A survey boat's deck is made of two ASA shells, 7 mm thick, glued edge to edge across the boat. The joint needs backing from inside on the starboard half.

1. Measure x aft from the bow, y to starboard from the centre line, and z up from the sole of the skeg, the boat's lowest point.
2. The seam leans: x = 1,242 at the deck's rim and 1,248 at its ridge.
3. At x = 1,260 the deck's outside runs through (y, z) = (341, 498), (336, 588), (268, 647) and (0, 675), with rounded corners. It changes shape along the boat: at x = 1,222 the same corners lie at (338, 499), (333, 588), (262, 653) and (0, 684).
4. Another strip lines the rim inside, up to z = 514. Stay above it.
5. A port half meets this piece at y = 0.
6. The piece keeps both shells flush and carries load across the seam. It must grow with them in the sun.
7. We need 40 a year.

The backing has to follow a deck that curves in two directions, and it must expand as the deck does. I make it in ASA too, and print it, because a forming tool for 40 small pieces a year isn't worth having.

It is 50 mm wide, from x = 1,222 to 1,272. As the seam leans by 6 mm, this still laps each shell by at least 20 mm all the way up. The outer face follows the deck's inside at a distance of 0.15 mm, which is the glue line. The strap itself is 2.85 mm thick, thin enough to settle against the shells under light pressure.

The lower end is cut level at z = 515, just clear of the strip along the rim. The inner end stops 0.15 mm short of the centre line, to leave room for glue between the halves. It is printed the way up that it sits in the boat, on supports under its inner face, so that the layers run fore and aft across the seam. Printed on edge, it would have its layers pulled apart by the seam's load.

The part in CadQuery (millimetres):

```python
"""Starboard butt strap."""

import math
import cadquery as cq

WALL = 7  # the mean wall; a formed sheet is thicker where it first meets the plug
BOND = 0.15
RIM_Z, RIM_FALL = 542, 2  # the plane in which hull and deck meet: its height at the bow, and the degrees by which it falls aft
TUMBLEHOME, END_RAKE = 3.3, 3.5  # lean of the deck's skirt; of transom and nose
PROW_R = 14
STERN_R = 22
STRAP_X, STRAP_T = (1222, 1272), 3  # x of the strap's two edges; its thickness together with the glue line
SEAM_LAP = (16, 15)
STEP_TOP, STEP_FOOT_X, PLATFORM_Z = (2130, 638), 2225, 498
PLAN = [(-30, 11), (0, 21), (100, 56), (270, 119), (430, 174), (580, 220), (800, 276), (1000, 313), (1280, 342), (1620, 353), (1900, 354), (2130, 351), (2530, 337)]
CROWN = [(-30, 592, 7, 602, 603), (0, 592, 13, 606, 610), (100, 592, 33, 617, 637), (270, 592, 74, 639, 675), (540, 590, 150, 667, 722), (780, 589, 196, 678, 745),
         (930, 588, 214, 684, 753), (1040, 588, 226, 686, 744), (1140, 588, 244, 671, 713), (1260, 588, 268, 647, 675), (1400, 588, 280, 640, 665), (2130, 588, 288, 638, 663), (2530, 588, 280, 638, 663)]
STEP_RAKE = math.degrees(math.atan2(STEP_FOOT_X - STEP_TOP[0], STEP_TOP[1] - PLATFORM_Z))


def tan(degrees):
    return math.tan(math.radians(degrees))


def fair(rows, x):
    """The sizes at x, on fair curves through the rows."""
    k = min(max(sum(r[0] <= x for r in rows) - 1, 0), len(rows) - 2)
    rate = lambda j: [(v - u) / (rows[j + 1][0] - rows[j][0]) for u, v in zip(rows[j], rows[j + 1])]
    slope = lambda j: [2 * p * q / (p + q) if p * q > 0 else 0 for p, q in zip(rate(max(j - 1, 0)), rate(min(j, len(rows) - 2)))]
    h = rows[k + 1][0] - rows[k][0]
    t = (x - rows[k][0]) / h
    return [(1 + 2 * t) * (1 - t) ** 2 * a + t * (1 - t) ** 2 * h * p + t * t * (3 - 2 * t) * b + t * t * (t - 1) * h * q for a, b, p, q in zip(rows[k], rows[k + 1], slope(k), slope(k + 1))][1:]


def rim_z(x):
    return RIM_Z - x * tan(RIM_FALL)


def side_y(x, z):
    """Half breadth of the deck's skirt."""
    return fair(PLAN, x)[0] - (z - rim_z(x)) * tan(TUMBLEHOME)


def deck_lines(x):
    sheer, width, shoulder, ridge = fair(CROWN, x)
    foot = rim_z(x) - 40
    half = [(side_y(x, foot), foot, 0), (side_y(x, sheer), sheer, 12), (width, shoulder, 14)]
    return half + [(0, ridge, 400)] + [(-y, z, r) for y, z, r in half[::-1]]


def rounded(x):
    """The deck's section as (point, tangent), each y + z j: its two ends, and start, middle and end of each rounding."""
    unit = lambda v: v / abs(v)
    lines = deck_lines(x)
    corners = [complex(y, z) for y, z, r in lines]
    spots = [(corners[0], unit(corners[1] - corners[0]))]
    for a, b, c, (y, z, r) in zip(corners, corners[1:], corners[2:], lines[1:]):
        u, v = unit(b - a), unit(c - b)
        back = (r ** -8 + (0.48 * abs(b - a)) ** -8 + (0.48 * abs(c - b)) ** -8) ** (-1 / 8)
        spots += [(b - u * back, u), (b + (v - u) * back / (2 + abs(u + v)), unit(u + v)), (b + v * back, v)]
    return spots + [(corners[-1], unit(corners[-1] - corners[-2]))]


def skin(x, k):
    """Point k of the section at x, and the skin's normal there."""
    p, t = rounded(x)[k]
    run = rounded(x + 0.5)[k][0] - rounded(x - 0.5)[k][0]
    return cq.Vector(x, p.real, p.imag), cq.Vector(0, t.real, t.imag).cross(cq.Vector(1, run.real, run.imag)).normalized()


def frame_wire(p):
    edges = [cq.Edge.makeLine(p[0], p[1])]
    for k in range(1, len(p) - 1, 3):
        edges += [cq.Edge.makeThreePointArc(*p[k:k + 3]), cq.Edge.makeLine(p[k + 2], p[k + 3])]
    return cq.Wire.assembleEdges(edges + [cq.Edge.makeLine(p[-1], p[0])])


def end_stations(x0, z0, rake, edge):
    """The x at which each line of the skin meets the rounded edge of an end: a plane (x, z, rake of its normal)."""
    way = cq.Vector(math.cos(math.radians(rake)), 0, math.sin(math.radians(rake)))
    xs = []
    for k in range(len(rounded(1000))):
        x = x0
        for _ in range(12):
            p, n = skin(x, k)
            x -= ((p - n * edge - cq.Vector(x0, 0, z0)).dot(way) + edge) / way.x
        xs.append(x)
    return xs


def deck_rows():
    """The skin's points and normals, frame by frame from bow to step."""
    bow = end_stations(0, RIM_Z, 180 - END_RAKE, PROW_R)
    step = end_stations(*STEP_TOP, STEP_RAKE, STERN_R)
    count = round(STEP_TOP[0] / 35)
    return [[skin(a + (b - a) * i / count, k) for k, (a, b) in enumerate(zip(bow, step))] for i in range(count + 1)]


def deck_skin(rows, out=0):
    """The surface that lies `out` beyond the deck's skin."""
    wires = [frame_wire([p + n * out for p, n in row]) for row in rows]
    return cq.Solid.makeLoft(wires).Shells()[0]


def make_starboard_butt_strap():
    rows = deck_rows()
    block = cq.Workplane(origin=(STRAP_X[0], BOND, math.ceil(rim_z(STRAP_X[0])) + SEAM_LAP[1])).box(
        STRAP_X[1] - STRAP_X[0], 400, 300, centered=False
    )
    pieces = block.val().split(deck_skin(rows, -WALL - BOND), deck_skin(rows, -WALL - STRAP_T))
    # the strap is the thin piece between the two skins
    return cq.Workplane(obj=min(pieces.Solids(), key=lambda s: s.Volume()))


result = make_starboard_butt_strap()
```
